Please design the pin that ties a nail clipper's two jaws to its lever. We need 500,000 a year, cheaply.

Heights are from the cutting line, along the pin's axis. The lower jaw has a round 4.5 mm hole, and its outer face is 5.7 mm below the line at rest and 4.7 mm when the jaws are shut. The upper jaw has a slot 4.5 mm wide, from 2.5 mm ahead of the axis to 3.7 mm behind it. Its outer face is 5.6 mm above the line at rest and 4.7 mm when shut.

The lever hangs on by a round crossbar, 1.8 mm thick, centred 6.6 mm up at rest and within 1.5 mm of the axis. It pulls upward with up to 720 N. It must turn on the pin, swivel with it, and flip right over its top, which then passes through a window 4.5 mm wide that reaches 4.5 mm from the bar's centre. The bar must go in when the jaws are squeezed by hand and stay in when they are released. Expect damp.

A headed shank with a hook at the top does this in one piece. At this volume it is cold headed from C45 wire; the hook is then milled in one holding, and the pin is hardened and plated.

The shank is 4.2 mm, which runs freely in the 4.5 mm holes and the lever's window. The 6.5 mm head bears under the lower jaw.

The notch is 2 mm wide for the 1.8 mm bar, with a round root centred 1 mm behind the axis. That leaves half the shank as a neck, where 720 N gives about 670 MPa in pull and bending. Centred on the axis it would leave 1.1 mm and pass 2,000 MPa.

The notch rises inward at 45°, so the pull seats the bar. At rest only 1.2 mm is open between the hook's lip and the upper jaw, which traps the bar; squeezed shut, 3.1 mm lets it in. The top, at 10 mm, is chamfered 0.8 mm and clears the lever's window.

The model, in CadQuery:

```python
"""Pin."""

from math import radians, sin
import cadquery as cq

JAW_T = 1.8
ROOT_X = 40
MOUTH_ANGLE = 1.6  # each jaw bends this far to close
LIP_H = 2.9
PIN_X = 6.8
LEVER_T = 1.8
NOSE_RISE = 5
EAR_L = 2.2
PIN_D, PIN_TOP, PIN_CHAMFER = 4.2, 10, 0.8
PIN_HEAD_D, PIN_HEAD_H, PIN_HEAD_R, PIN_RIM_R = 6.5, 1.2, 0.2, 0.8
HOOK_W, HOOK_BACK, HOOK_ANGLE = 2, 1, 45  # the shallow hook leaves half the shank as its neck
JAW_HEAD = cq.Location((ROOT_X, 0, 0), (0, 1, 0), MOUTH_ANGLE) * cq.Location((-ROOT_X, 0, 0))  # its z = 0 holds the cutting edge
BAR_RISE = LEVER_T / 2 + (EAR_L - LEVER_T / 2) * sin(radians(NOSE_RISE))  # the bar's centre over the upper jaw's outer face, with the lever resting on it


def on_head(x, z):
    """A point z over the inner face of a jaw's head."""
    return cq.Vector(*(JAW_HEAD * cq.Location((x, 0, LIP_H + z))).toTuple()[0])


BAR = cq.Vector(PIN_X + HOOK_BACK, 0, on_head(PIN_X + HOOK_BACK, JAW_T + BAR_RISE).z)
HOOK_Z = BAR.z - (HOOK_W - LEVER_T) / 2
PIN_SEAT = -on_head(PIN_X - PIN_HEAD_D / 2 + PIN_HEAD_R, JAW_T).z


def pin_blank():
    """The pin as it is headed."""
    seat = cq.Workplane("XY", origin=(0, 0, PIN_SEAT))
    shank = seat.circle(PIN_D / 2).extrude(PIN_TOP - PIN_SEAT)
    head = seat.circle(PIN_HEAD_D / 2).extrude(-PIN_HEAD_H)
    return (
        shank.union(head)
        .edges("%CIRCLE exc (<Z or >Z)").fillet(PIN_HEAD_R)
        .edges("<Z").fillet(PIN_RIM_R)
        .edges(">Z").chamfer(PIN_CHAMFER)
    )


hook = (
    cq.Workplane("XZ", origin=(HOOK_BACK, 0, HOOK_Z))
    .transformed(rotate=(0, 0, -HOOK_ANGLE))
    .center(PIN_D / 2, 0)
    .slot2D(PIN_D + HOOK_W, HOOK_W)
    .extrude(PIN_D, both=True)
)
pin = pin_blank().cut(hook)

result = pin
```
